- Body of a talking desk cube, holding all else. Outside 43 mm square, corners R4, y 4 to 32. Datum: middle of the cube's front; x right, y rear, z up.
- Front frame: lip 39.8 square, bearing at y 5.1; 2 mm screws at (±17, ±17), tips y 10.15.
- Rear cover: lip 39.4 square, bearing at y 28.9; screws at (10, 16), (-10, -17.3), tips y 23.85.
- Circuit board: rear face y 6.7, needs support.
- Buttons: 4.4 x 3.5 at x 0, ±8.5, y 7.5; shoulders 7 x 4.5, top z 19.95, floating up 0.3.
- USB-C socket enters from the front: left, y 8.3, z 0; plug body 12.35 x 6.5.
- Right wall: speaker 20 x 15, centre y 20.3, z -8; microphone board 16.5 x 9, centre y 20.25, z 12, port y 22.2.
- Label 26 x 15 underneath.
- Indoors; 50,000 yearly; core pins from 0.8 mm.

Everything inside enters from the front or back, so the body is an open tube, injection moulded in ABS. Two cores meet at y 10.3 and the inside is drafted 0.5° both ways. Slides form the outside, which needs no draft, and its side openings; 50,000 a year pays for them.

Walls are 1.5 to 1.9 mm, but 1.2 at the USB recess and over the buttons, whose shoulders need room to float. Bosses 4.5 across have 1.65 mm pilots, in which the screws form 5 mm of thread. Slots between the front bosses and the corners thin the plastic there against sink marks.

Ribs ending at y 6.7 support the board, and those under the top also guide the button shoulders. Guides stand 0.2 mm clear of speaker and microphone board. Three 2.3 mm holes let sound out. The 0.8 mm pinhole lies 1.2 in front of the microphone's port, so a needle meets the board. The USB notch is open to the front, and a 0.3 mm recess round it lets the plug go home.

The model, in CadQuery:

```python
"""Shell."""

import math
import cadquery as cq

SIDE = 43
DEPTH = 34
CORNER = 4
HALF = SIDE / 2
SEAM, BACK_SEAM, SEAM_BREAK = 4, 32, 0.15
LINE_X, LINE_Y, LINE_W, LINE_DEEP = HALF - CORNER, 17.5, 0.3, 0.15  # fine lines round the top panel
SCREW_PITCH = 34
CAP_W = 4.4
CAP_L = 3.5
CAP_R = 0.6
CAP_PITCH, CAP_Y = 8.5, 7.5
SOUND_D, SOUND_PITCH, SOUND_Y, SOUND_Z, SOUND_BREAK = 2.3, 4, DEPTH / 2, -12.5, 0.2
PINHOLE_Y, PINHOLE_Z = 21, 12
PINHOLE_D = 0.8  # a finer core pin wouldn't last
DRAFT = 0.5
LEAD_IN = 0.3
SLOPE = math.tan(math.radians(DRAFT))
FRONT_WALL = 1.5
REAR_WALL = 1.7
TALL_RIB = 1.2
LONG_RIB = 1.4
FRONT_IN, REAR_IN = HALF - FRONT_WALL, HALF - REAR_WALL
IN_WALL = HALF - 1  # ribs and bosses run this far, into the wall
LIP = 1.0
MID_Y = 10.3  # the shell is an open tube; its inside is drafted both ways from here
PILOT_D = 1.65
PILOT_DEEP = 5.6
BOSS_D = 4.5
BOSS_Y = 5.1
BOSS_END = 11.8
BOSS_IN = (SCREW_PITCH - BOSS_D) / 2
CORE_R, CORE_W, CORE_DEEP = 1.9, 1.1, 4.4
REAR_SCREWS = ((10, 16, TALL_RIB), (-10, -17.3, 3.2))
REAR_BOSS_Y, REAR_CORE_D = DEPTH - BOSS_Y, 2.2
CAP_PLAY = 0.15
CAP_FLOAT = 0.3
STROKE = 0.65
FLANGE_L = 4.5
FLANGE_T = 1.2
CAP_SEAT_Z = FRONT_IN - 0.05
BUTTONS = {"left": -CAP_PITCH, "middle": 0, "right": CAP_PITCH}
BOARD_Y = 5.5
BOARD_T = 1.2
BOARD_TOP = CAP_SEAT_Z - FLANGE_T - STROKE
PARTS_Y = BOARD_Y + BOARD_T
REST_IN, TOP_REST_IN, FLOOR_REST_X = 17.9, 17.1, 12.8  # the rests reach in under the board to the first two; those on the floor stand at the third, left and right
KEY_Z, SPEAKER_STOPS, STOP_IN = 3.5, (-4, -12), 16.4  # two rests on the right reach further in, as the speaker's stops
SIDE_RESTS = ((-1, 6.8), (-1, -6.8), (1, KEY_Z), *((1, z) for z in SPEAKER_STOPS))  # (side, z)
USB_AT = (-17.5, 0)
USB_H = 3.26
PORT_W, PORT_H, PORT_R = 9.4, 3.6, 1.2  # opening for the USB Type-C plug
PLUG_BODY_W, PLUG_BODY_H, PLUG_RECESS = 13, 7, 0.3  # room for a USB Type-C plug's body of 12.35 x 6.5
PORT_Y = PARTS_Y + USB_H / 2
SPEAKER_H = 15
SPEAKER_Z = -8
POCKET_PLAY = 0.2
MIC_L = 16.5
MIC_H = 9
MIC_Y = BOSS_END + POCKET_PLAY + MIC_L / 2
SPEAKER_LOW = SPEAKER_Z - SPEAKER_H / 2 - POCKET_PLAY
SPEAKER_GUIDE_X, MIC_GUIDE_X, GUIDE_END, GUIDE_LEAD = 15.8, 16.8, 21, 0.3
REAR_LEAD = 0.5
KEY_X = 17.3
KEY_END = 31.5
PRY_W, PRY_DEEP = 6, 0.6
LABEL_W, LABEL_L, LABEL_RECESS, LABEL_PLAY = 26, 15, 0.15, 0.3
CORNERS = [(sx, sz) for sz in (1, -1) for sx in (-1, 1)]


def across(y):
    """The plane parallel to the cube's front at depth y; its sketches are drawn in (x, z)."""
    return cq.Workplane("XZ", origin=(0, y, 0))


def rectangle(width, height, r=0):
    """A centred rectangle, with rounded corners if r is given."""
    sketch = cq.Sketch().rect(width, height)
    return sketch.vertices().fillet(r).reset() if r else sketch


def patch(y, x0, x1, z0, z1, r=0):
    """A rectangle from x0 to x1 and z0 to z1 at depth y."""
    return (across(y).pushPoints([((x0 + x1) / 2, (z0 + z1) / 2)])
            .placeSketch(rectangle(abs(x1 - x0), abs(z1 - z0), r)))


def outline(y, half):
    """The cube's rounded square, drawn in or out to this half width, at depth y."""
    return patch(y, -half, half, -half, half, CORNER - HALF + half)


def drafted(sketch, to_y, angle=DRAFT):
    """A sketch parallel to the cube's front, drawn out to depth to_y; it narrows on the way by the draft angle."""
    return sketch.extrude(sketch.plane.origin.y - to_y, taper=angle)


def flared(y, to_y, x0, x1, z0, z1, r=0):
    """A rectangle at depth y, drawn out to depth to_y; it widens on the way by the draft angle."""
    grow = abs(to_y - y) * SLOPE
    (x0, x1), (z0, z1) = sorted((x0, x1)), sorted((z0, z1))
    return drafted(patch(to_y, x0 - grow, x1 + grow, z0 - grow, z1 + grow, r + grow if r else 0), y)


def front_room():
    """The room of board and buttons, with its lead-in and the recess in which the caps' flanges float."""
    reach = 1.5 * CAP_PITCH
    return (drafted(patch(SEAM, -reach, reach, 0, FRONT_IN + CAP_FLOAT), MID_Y)
            .union(drafted(outline(SEAM, FRONT_IN), MID_Y))
            .union(drafted(outline(SEAM, FRONT_IN + LEAD_IN), SEAM + 2 * LEAD_IN, 45)))


def rear_room():
    """The room behind MID_Y, with its lead-in."""
    return (drafted(outline(BACK_SEAM, REAR_IN), MID_Y)
            .union(drafted(outline(BACK_SEAM, REAR_IN + REAR_LEAD), BACK_SEAM - 2 * REAR_LEAD, 45)))


def turned(x, y, z, way, *profile):
    """A round feature along the depth. It starts at y and runs to the rear (way 1) or front (-1); profile: (radius, distance from y)."""
    points = [(0, 0), *[(r, way * along) for r, along in profile], (0, way * profile[-1][1])]
    return cq.Workplane("XY", origin=(x, y, z)).polyline(points).close().revolve(360, (0, 0, 0), (0, 1, 0))


def pilot(x, y, z, way):
    """The drafted hole in which a screw forms its thread."""
    return turned(x, y, z, way, (PILOT_D / 2 + LEAD_IN, 0), (PILOT_D / 2, LEAD_IN), (PILOT_D / 2 - (PILOT_DEEP - LEAD_IN) * SLOPE, PILOT_DEEP))


def front_pins():
    """What the shell's front core forms behind MID_Y: the front screws' pilots and the hollows of the rear bosses."""
    deep = REAR_BOSS_Y - PILOT_DEEP - MID_Y
    return ([pilot(sx * SCREW_PITCH / 2, BOSS_Y, sz * SCREW_PITCH / 2, 1) for sx, sz in CORNERS]
            + [turned(x, MID_Y, z, 1, (REAR_CORE_D / 2, 0), (REAR_CORE_D / 2 - deep * SLOPE, deep)) for x, z, _ in REAR_SCREWS])


def front_boss(sx, sz):
    """A corner's boss, with a lead-in for the board's notch; the lower right one is cut back for the speaker."""
    far, inner = HALF + BOSS_D, SPEAKER_LOW if (sx, sz) == (1, -1) else sz * BOSS_IN
    return (flared(BOSS_Y, MID_Y, sx * BOSS_IN, sx * far, sz * BOSS_IN, sz * far, BOSS_D / 2)
            .faces("<Y").edges().chamfer(LEAD_IN)
            .union(drafted(patch(MID_Y, sx * BOSS_IN, sx * far, inner, sz * far, BOSS_D / 2), BOSS_END))
            .intersect(outline(SEAM, IN_WALL).extrude(SEAM - BACK_SEAM)))


def tied_boss(x, z, tie):
    """A rear boss, with its tie to the top or bottom."""
    deep = REAR_BOSS_Y - MID_Y
    return (turned(x, REAR_BOSS_Y, z, -1, (BOSS_D / 2, 0), (BOSS_D / 2 + deep * SLOPE, deep))
            .union(flared(REAR_BOSS_Y, MID_Y, x - tie / 2, x + tie / 2, z, math.copysign(IN_WALL, z))))


def guide(x, z, side):
    """A rib on the right wall, above (side 1) or below (-1) the speaker or microphone, with a lead-in on its free edge."""
    points = [(IN_WALL, z), (x + 2 * GUIDE_LEAD, z), (x, z + side * GUIDE_LEAD), (x, z + side * LONG_RIB), (IN_WALL, z + side * LONG_RIB)]
    return drafted(across(MID_Y).polyline(points).close(), GUIDE_END)


def corner_core(sx, sz):
    """A bowed slot between a screw boss and the corner, against sink marks."""
    def slot(y, width):
        # drawn with x towards the corner; the bow runs 45 degrees to either side
        plane = cq.Plane(origin=(sx * (HALF - CORNER), y, sz * (HALF - CORNER)), xDir=(sx, 0, sz), normal=(0, -1, 0))
        inner, outer = CORE_R - width / 2, CORE_R + width / 2
        i, o = inner * math.sqrt(0.5), outer * math.sqrt(0.5)
        return (cq.Workplane(plane).moveTo(o, -o)
                .threePointArc((outer, 0), (o, o))
                .threePointArc((i, o), (i, i))
                .threePointArc((inner, 0), (i, -i))
                .threePointArc((i, -o), (o, -o))
                .close().val())

    ends = [slot(BOSS_Y, CORE_W), slot(BOSS_Y + CORE_DEEP, CORE_W - 2 * CORE_DEEP * SLOPE)]
    return cq.Workplane(obj=cq.Solid.makeLoft(ends, True))


shell = outline(SEAM, HALF).extrude(SEAM - BACK_SEAM)
shell = shell.faces("<Y or >Y").edges().chamfer(SEAM_BREAK)
shell = shell.cut(front_room()).cut(rear_room())
# Front bosses, joined to the corners
for corner in CORNERS:
    shell = shell.union(front_boss(*corner))
# Rear bosses
for x, z, tie in REAR_SCREWS:
    shell = shell.union(tied_boss(x, z, tie)).cut(pilot(x, REAR_BOSS_Y, z, -1))
# Guides for speaker and microphone, the microphone's stop, and the key rib for the rear cover
for x, z, high in ((SPEAKER_GUIDE_X, SPEAKER_Z, SPEAKER_H), (MIC_GUIDE_X, PINHOLE_Z, MIC_H)):
    for side in (-1, 1):
        shell = shell.union(guide(x, z + side * (high / 2 + POCKET_PLAY), side))
for x, z, rib, end in ((MIC_GUIDE_X, PINHOLE_Z, TALL_RIB, MIC_Y - MIC_L / 2), (KEY_X, KEY_Z, LONG_RIB, KEY_END)):
    shell = shell.union(drafted(patch(MID_Y, x, IN_WALL, z - rib / 2, z + rib / 2), end))
# Rests for the board. Those under the top guide the ends of the caps' flanges, and a wall their rear edges
rests = [(s * (STOP_IN if s > 0 and z in SPEAKER_STOPS else REST_IN), s * IN_WALL, z - TALL_RIB / 2, z + TALL_RIB / 2)
         for s, z in SIDE_RESTS]
rests += [(n * CAP_PITCH - TALL_RIB / 2, n * CAP_PITCH + TALL_RIB / 2, TOP_REST_IN, IN_WALL) for n in (-1.5, -0.5, 0.5, 1.5)]
rests += [(s * FLOOR_REST_X - TALL_RIB / 2, s * FLOOR_REST_X + TALL_RIB / 2, -IN_WALL, -REST_IN) for s in (-1, 1)]
for rest in rests:
    shell = shell.union(flared(PARTS_Y, MID_Y, *rest))
shell = shell.union(
    patch(CAP_Y + FLANGE_L / 2 + CAP_PLAY, -1.5 * CAP_PITCH, 1.5 * CAP_PITCH, BOARD_TOP, IN_WALL).extrude(-TALL_RIB))
# Pilots with their lead-in, and hollows in the rear bosses; the corners behind the front ones are cored out
for pin in front_pins():
    shell = shell.cut(pin)
for corner in CORNERS:
    shell = shell.cut(corner_core(*corner))
# Top: button openings and the panel's lines
top = cq.Workplane("XY", origin=(0, 0, HALF))
shell = shell.cut(
    top.pushPoints([(x, CAP_Y) for x in BUTTONS.values()])
    .placeSketch(rectangle(CAP_W + 2 * CAP_PLAY, CAP_L + 2 * CAP_PLAY, CAP_R + CAP_PLAY))
    .extrude(-2 * FRONT_WALL))
for s in (-1, 1):
    shell = shell.cut(
        cq.Workplane("XY", origin=(s * (LINE_X - LINE_W), DEPTH / 2, HALF)).rect(LINE_W, DEPTH).extrude(-LINE_DEEP))
shell = shell.cut(
    cq.Workplane("XY", origin=(0, LINE_Y, HALF)).rect(2 * (LINE_X - LINE_W), LINE_W).extrude(-LINE_DEEP))
# Right wall: sound holes with broken edges, and microphone pinhole
right = cq.Workplane("YZ", origin=(HALF, 0, 0))
shell = (shell.copyWorkplane(right)
         .pushPoints([(SOUND_Y + n * SOUND_PITCH, SOUND_Z) for n in (-1, 0, 1)])
         .cskHole(SOUND_D, SOUND_D + 2 * SOUND_BREAK, 90, 2 * REAR_WALL))
shell = shell.copyWorkplane(right).pushPoints([(PINHOLE_Y, PINHOLE_Z)]).hole(PINHOLE_D, 2 * REAR_WALL)
# Left wall: notch for the USB Type-C socket, with its lead-in, in a recess that lets the plug go home
for wide, high, deep in ((PORT_W, PORT_H, 2 * FRONT_WALL), (PLUG_BODY_W, PLUG_BODY_H, PLUG_RECESS)):
    end = PORT_Y + high / 2
    shell = shell.cut(
        cq.Workplane("YZ", origin=(-HALF, end / 2, USB_AT[1])).placeSketch(rectangle(end, wide, PORT_R)).extrude(deep))
shell = shell.cut(
    cq.Workplane("YZ", origin=(-HALF, SEAM, USB_AT[1]))
    .polyline([(0, -PORT_W / 2 - LEAD_IN), (PORT_W / 2 + LEAD_IN, 0), (0, PORT_W / 2 + LEAD_IN)]).close()
    .extrude(2 * FRONT_WALL))
# Underside: slot to lift the rear cover by, and recess for the label
shell = shell.cut(patch(BACK_SEAM, -PRY_W / 2, PRY_W / 2, -HALF, -REAR_IN + LIP).extrude(PRY_DEEP))
shell = shell.cut(
    cq.Workplane("XY", origin=(0, (SEAM + BACK_SEAM) / 2, -HALF))
    .placeSketch(rectangle(LABEL_W + 2 * LABEL_PLAY, LABEL_L + 2 * LABEL_PLAY, 1 + LABEL_PLAY))
    .extrude(LABEL_RECESS))

result = shell
```
